Each soft flap of a child's prosthetic socket needs a lining on the side toward the limb.

Heights are from the flap's screws, radii from the axis of the flap's own curve.

- The flap's inner face has a radius of 78 mm. Lower down it flares away, but ribs there continue the same curve.
- Half its width, measured along the curve: 36.6 mm at height 12, 26 at 66, 22.8 at its top, 120.
- It is a lattice of diamond openings, 10.8 mm wide and 16 high, 17.3 apart across, in rows 12.85 apart, the lowest row at 6.7. That row has an opening on the flap's middle line, and every second row is shifted sideways by half the spacing. Air should pass through both layers.
- The cradle's edge below ends at height 6.2, and the flap bends inward by 9 degrees.
- The limb in its liner is 80 to 85 mm across; the flaps' inner faces stand about 98 mm apart when slack.

200 a year, plus spares, since it wears and gets wet with sweat.

A lining that wears out should be cheap to cut and easy to replace, so it is foam sheet, cut flat and then curved over a form. It bends one way only, to the flap's 78 mm radius, which a flat sheet can do without creasing.

At 6 mm thick, two opposite pads leave about 86 mm between them when slack. That just admits the swollen limb, and the flaps then draw in on a thinner one.

The outline stays 0.5 mm inside the flap's sides, so no foam edge sticks out to peel. It starts at height 12, nearly 6 mm above the cradle's edge, which leaves room when the flap bends inward.

The diamonds repeat the flap's own pattern, so air and sweat pass through both. I leave out the narrowest openings at the border and keep a 3 mm margin there, because thinner strips of foam would tear.

The model, in CadQuery:

```python
"""Flap pad, as it lies on the flap. Z is the height above the flap's screws. X points outward from the socket's axis, so the axis of the flap's curve stands at X = -29.2.
u runs across the flap along its 78 mm curve, from the middle; h is the height."""

import math
import cadquery as cq

PAD_T = 6
FLAP_TOP = 120
FLAP_OUT = 48.8
FLAP_R = 78
FLAP_AXIS = FLAP_OUT - FLAP_R
FLAP_SIDE = [(36.6, 12), (26, 66), (22.8, FLAP_TOP)]
LATTICE_ROWS, LATTICE_START, LATTICE_RISE, LATTICE_PITCH = 9, 6.7, 12.85, 17.3
DIAMOND_W = 10.8
DIAMOND_H = 16
DIAMOND_R = 1.5
LATTICE_SPAN = (3, 114.5)
PAD_BOTTOM, PAD_INSET = 12, 0.5


def side_u(h):
    """Half the flap's width at a height."""
    side = cq.Edge.makeThreePointArc(*(cq.Vector(*point) for point in FLAP_SIDE))
    center = side.arcCenter()
    return center.x - math.sqrt(side.radius() ** 2 - (h - center.y) ** 2)


def wrapped_outline(side):
    """The wedge that an outline in (u, h) sweeps about the axis of the flap's curve; side is its right edge, from below."""
    sections = []
    for x in (25, 65):
        right = [((x - FLAP_AXIS) * math.tan(u / FLAP_R), h) for u, h in side]
        left = [(-y, h) for y, h in reversed(right)]
        section = (
            cq.Workplane("YZ", origin=(x, 0, 0))
            .moveTo(*right[0])
            .spline(right[1:], includeCurrent=True)
            .lineTo(*left[0])
            .spline(left[1:], includeCurrent=True)
            .close()
        )
        sections.append(section.val())
    return cq.Workplane(obj=cq.Solid.makeLoft(sections, True))


def lattice(bottom, border, least):
    """The diamond openings above a height, each as (u, h, its outline about that point), cut short at the border; least: the narrowest that is kept."""
    low, middle, high = ((side_u(h) - border, h) for h in (bottom, FLAP_SIDE[1][1], LATTICE_SPAN[1]))
    field = cq.Face.makeFromWires(
        cq.Workplane("XY")
        .moveTo(*low)
        .threePointArc(middle, high)
        .lineTo(-high[0], high[1])
        .threePointArc((-middle[0], middle[1]), (-low[0], low[1]))
        .close()
        .val()
    )
    diamond = cq.Face.makeFromWires(
        cq.Workplane("XY")
        .polyline([(DIAMOND_W / 2, 0), (0, DIAMOND_H / 2), (-DIAMOND_W / 2, 0), (0, -DIAMOND_H / 2)])
        .close()
        .val()
    )
    openings = []
    for row in range(LATTICE_ROWS):
        h = LATTICE_START + row * LATTICE_RISE
        for column in range(-4 + row % 2, 5, 2):
            u = column * LATTICE_PITCH / 2
            wide = side_u(h) - border - abs(u) + DIAMOND_W / 2
            if h < bottom or wide < least:
                continue
            opening = diamond.intersect(field.moved(cq.Location(cq.Vector(-u, -h, 0))))
            outline = opening.Faces()[0].outerWire()
            # in and out again, which rounds the corners
            outline = outline.offset2D(-DIAMOND_R)[0].offset2D(DIAMOND_R)[0]
            openings.append((u, h, outline))
    return openings


PAD_SIDE = [(side_u(h) - PAD_INSET, h) for h in (PAD_BOTTOM + (FLAP_TOP - PAD_BOTTOM) * k / 6 for k in range(7))]
PAD_R = FLAP_R - PAD_T / 2

pad = (
    cq.Workplane("XY", origin=(FLAP_AXIS, 0, 0))
    .circle(FLAP_R)
    .circle(FLAP_R - PAD_T)
    .extrude(FLAP_TOP + 1)
    .intersect(wrapped_outline(PAD_SIDE))
)

for u, h, outline in lattice(PAD_BOTTOM + 3, PAD_INSET + 3, 2.2 * DIAMOND_R):
    c, s = math.cos(u / FLAP_R), math.sin(u / FLAP_R)
    plane = cq.Plane(origin=(FLAP_AXIS + PAD_R * c, PAD_R * s, h), xDir=(-s, c, 0), normal=(c, s, 0))
    opening = (
        cq.Workplane(plane)
        .newObject([outline.moved(cq.Location(plane))])
        .toPending()
        .extrude(PAD_T, both=True)
    )
    pad = pad.cut(opening)

result = pad
```
